Users set the jaw gap of these locking pliers by turning this part with their fingers, often in gloves and with oil about. Distances are measured backward from the point where it touches the toggle link, with the jaws shut.
- It runs in a fixed bush tapped M10 × 1.5, from 29 to 49.5 mm.
- Its front end pushes on the round heel of a 4.76 mm thick hardened link, which slides and turns against it under 3.7 kN.
- It must travel 25.5 mm back from this setting with the bush's thread fully engaged, and at least 5 mm forward to preload thin work.
- The setting mustn't drift under load or between jobs.
- The tool's length limit leaves 68.5 mm behind the contact point.
- 300,000 a year.

A one-piece screw with a knob is a cold heading job: 23MnB4 wire, shank extruded, knob upset, thread and knurl rolled with no chips. Hardening to about 42 HRC lets the tip stand up to the link's heel.

The shank is 57 mm long. With the jaws shut, 7.4 mm still shows between bush and knob. The thread stops 2.25 mm short of the knob, where rolling dies can't reach, so 5.2 mm is left for screwing further in.

The tip is a plain flat, 8 mm across inside its chamfer, so it carries the 4.76 mm heel over its whole thickness in any turned position.

Strength isn't the issue: 3,700 N on the thread's 58 mm² is 64 MPa. The 1.5 mm pitch gives a lead angle of 3°, well under the friction angle, so the thrust can't turn the screw back.

The knob is 18.5 mm across and 11 mm long, with a diamond knurl for oily gloves.

The model, in FreeCAD:

```python
"""Adjusting screw."""

import math

import FreeCAD as App
import Part
from FreeCAD import Vector

THREAD = 10
SHANK = 57
KNOB = 18.5
KNOB_LENGTH = 11
KNURL_TEETH, KNURL_DEPTH, KNURL_TWIST = 28, 0.3, 50


def screw_section(shank):
    """Half the section of the screw, from its tip to its knob."""
    top = SHANK + KNOB_LENGTH
    c = math.sqrt(0.5)
    tip = Vector(0, 0, 0)
    tip_edge = Vector(THREAD / 2 - 1, 0, 0)
    shank_start = Vector(shank / 2, 0, (shank - THREAD) / 2 + 1)
    shank_end = Vector(shank / 2, 0, SHANK - 0.3)
    neck_mid = Vector(shank / 2 + 0.3 - 0.3 * c, 0, SHANK - 0.3 + 0.3 * c)
    neck_end = Vector(shank / 2 + 0.3, 0, SHANK)
    under_start = Vector(KNOB / 2 - 0.8, 0, SHANK)
    under_mid = Vector(KNOB / 2 - 0.8 + 0.8 * c, 0, SHANK + 0.8 - 0.8 * c)
    under_end = Vector(KNOB / 2, 0, SHANK + 0.8)
    top_start = Vector(KNOB / 2, 0, top - 1.2)
    top_mid = Vector(KNOB / 2 - 1.2 + 1.2 * c, 0, top - 1.2 + 1.2 * c)
    top_end = Vector(KNOB / 2 - 1.2, 0, top)
    top_center = Vector(0, 0, top)
    outline = [
        Part.LineSegment(tip, tip_edge),
        Part.LineSegment(tip_edge, shank_start),
        Part.LineSegment(shank_start, shank_end),
        Part.Arc(shank_end, neck_mid, neck_end),
        Part.LineSegment(neck_end, under_start),
        Part.Arc(under_start, under_mid, under_end),
        Part.LineSegment(under_end, top_start),
        Part.Arc(top_start, top_mid, top_end),
        Part.LineSegment(top_end, top_center),
        Part.LineSegment(top_center, tip),
    ]
    return Part.Face(Part.Wire([curve.toShape() for curve in outline]))


radii = (KNOB / 2 + KNURL_DEPTH, KNOB / 2 - KNURL_DEPTH) * KNURL_TEETH
angles = [math.radians(1 + 360 * i / len(radii)) for i in range(len(radii))]
base = Vector(0, 0, SHANK - 1)
height = KNOB_LENGTH + 2
teeth = [base + Vector(r * math.cos(a), r * math.sin(a), 0) for r, a in zip(radii, angles)]
teeth_wire = Part.makePolygon(teeth + [teeth[0]])
spine = Part.makePolygon([base, base + Vector(0, 0, height)])

part = screw_section(THREAD).revolve(Vector(0, 0, 0), Vector(0, 0, 1), 360)
# turn the seam of the knob into a valley, clear of the diamonds
part = part.rotated(Vector(0, 0, 0), Vector(0, 0, 1), 1 + 90 / KNURL_TEETH)
for twist in (KNURL_TWIST, -KNURL_TWIST):  # diamond knurl
    helix = Part.makeHelix(360 / abs(twist) * height, height, 1, 0, twist < 0)
    helix.translate(base)
    sweep = Part.BRepOffsetAPI.MakePipeShell(spine)
    sweep.setAuxiliarySpine(helix, True, 0)
    sweep.add(teeth_wire)
    sweep.build()
    sweep.makeSolid()
    grooves = Part.makeCylinder(KNOB, height, base).cut(sweep.shape())
    part = part.cut(grooves)

result = part
Part.show(result)
```
